The middle panel of a drone's wing sits between two pylon frames, 4 thick and centred 425 each side of the centreline, and needs a lower skin. The section is NACA 4412 with a 290 chord, constant along the span, and the upper skin meets this one on the chord line. Inside are bonded ribs at 140 and 405.5 each side, and rigid foam is poured in afterwards. A motor bracket spans 415 to 435 each side; it breaks through the lower surface from the nose to about 20 back, and lies within 1 of the skin's inside for some 10 more. At 4 g the wing carries about 1.0 kPa, over salt spray. Annual quantity: 20.

A shallow curved sheet of constant section, 20 times a year, is a vacuum-forming job. ASA is chosen for sun and salt, and the chord-line split leaves no undercut.

The wall is 1.05. Between the middle ribs, 277 apart, such a skin alone would see 0.00102 × 277² / (2 × 1.05²) = 35 MPa as a clamped strip, close to ASA's yield near 40. Foam bonded behind it carries the pressure instead, so the skin can stay thin.

It is 846 long and stops 0.2 short of each frame. At both ends the nose is notched from 414 outward and 36 back, with 2.7 mm inside corners. That is far enough for the bracket to clear the skin's inner face by over a millimetre. There are no other openings.

The model, in FreeCAD:

```python
"""Centre lower skin."""

import math
import FreeCAD as App
import Part
from FreeCAD import Vector

SEAM = 0.085  # half of the bond line between two shells
TRIM_R = 2.7  # inside corners of routed openings
PYLON_X = 425
PLATE = 4
CHEEK_T = 8
NOSE_NOTCH = 36
ROOT_CHORD = 290
WING_THICK, WING_CAMBER, SKIN = 0.12, 0.04, 1.05
EDGE = 1.3  # half of a trailing edge, which is two skins thick
ROOT_GAP = PLATE / 2 + 0.2
CHEEK_X = PLATE / 2 + CHEEK_T


def steps(a, b, n):
    return [a + (b - a) * i / n for i in range(n + 1)]


def aerofoil(chord, thick, camber, t):
    """A NACA four-digit section: t runs from -1 at the upper trailing edge round the nose to 1."""
    u = t * t
    half = 5 * thick * chord * (0.2969 * abs(t) - 0.126 * u - 0.3516 * u ** 2 + 0.2843 * u ** 3 - 0.1036 * u ** 4) + EDGE * u
    mean = camber * chord * (u * (0.8 - u) / 0.16 if u < 0.4 else (0.2 + 0.8 * u - u * u) / 0.36)
    return u * chord, mean - math.copysign(half, t)


def centre_line(t):
    return aerofoil(ROOT_CHORD, WING_THICK, WING_CAMBER, t)


def inset(t, wall):
    """The point t of the skin's section, moved in by wall, square to the skin."""
    u, v = centre_line(t)
    du, dv = (b - a for a, b in zip(centre_line(t - 0.001), centre_line(t + 0.001)))
    length = math.hypot(du, dv)
    return u - dv / length * wall, v + du / length * wall


def foil_body(x0, x1, wall=0):
    """The wing between x0 and x1, wall inside its skin."""
    last = math.sqrt((ROOT_CHORD - wall) / ROOT_CHORD)
    points = [Vector(x0, *inset(t, wall)) for t in steps(-last, last, 32)]
    curve = Part.BSplineCurve()
    curve.interpolate(Points=points, Parameters=[float(i) for i in range(len(points))])
    wire = Part.Wire([curve.toShape(), Part.LineSegment(points[-1], points[0]).toShape()])
    return Part.Face(wire).extrude(Vector(x1 - x0, 0, 0))


def nose_notch(x):
    """Where the cheeks of the motor at x pass the leading edge."""
    half = CHEEK_X + 1
    notch = Part.makeBox(2 * half, NOSE_NOTCH + 10, 80, Vector(x - half, -10, -40))
    corners = [e for e in notch.Edges
               if e.BoundBox.ZLength > 79 and abs(e.CenterOfMass.y - NOSE_NOTCH) < 0.01]
    return notch.makeFillet(TRIM_R, corners)


end = PYLON_X - ROOT_GAP
skin = foil_body(-end, end).cut(foil_body(-end - 1, end + 1, SKIN))

# keep the part below the bond line
lower = Part.makeBox(2 * end + 20, ROOT_CHORD + 20, 50, Vector(-end - 10, -10, -SEAM - 50))
skin = skin.common(lower)

result = skin.cut(nose_notch(PYLON_X)).cut(nose_notch(-PYLON_X))
Part.show(result)
```
